Two ball bearings, 20 × 32 × 7 mm, carry the vertical axis of a small robot. They sit in one housing bore of 31.99 mm, with 32 mm between their facing sides. This part keeps their outer rings apart. It goes in from below, after the upper bearing, and must slide in by hand.

A second spacer, 23.5 mm in outside diameter and also 32 mm long, turns with the inner rings inside it. The two must not touch. The outer rings' faces run from 32 mm in to about 28.6 mm.

A nut under the lower bearing draws the stack up against a shoulder. With the arm stretched out, allow 900 N along the axis. The bearings are shielded and the place is dry. Yearly need: 300.

The part is a plain sleeve in compression, so I turn and bore it from 6061 bar.

Its length is 32 mm, the same as the inner spacer's. If the two differed, the nut would load one bearing more than the other, so this is the size to hold closely, with both faces square.

The outside is 31.8 mm. That leaves 0.19 mm on the diameter in the housing, so it slides in without scraping the bearing seats. The bore is 28 mm, which backs almost the full face of the outer rings and clears the turning spacer by 2.25 mm all round.

The wall is then 1.9 mm. At its chamfered ends, about 122 mm² carry 900 N at 7 MPa. Edges are broken by 0.3 mm, so that no burr gets between spacer and ring.

The model, in CadQuery:

```python
"""Outer spacer."""

import cadquery as cq

B6804 = (20, 32, 7, 0, 0)  # base
HOUSING_L = 48
HOUSING_WEB = 2

outside = B6804[1] - 0.2
bore = 28

length = HOUSING_L - HOUSING_WEB - 2 * B6804[2]
spacer = (
    cq.Workplane("XY")
    .circle(outside / 2)
    .circle(bore / 2)
    .extrude(length)
    .edges("%CIRCLE")
    .chamfer(0.3)
)

result = spacer
```
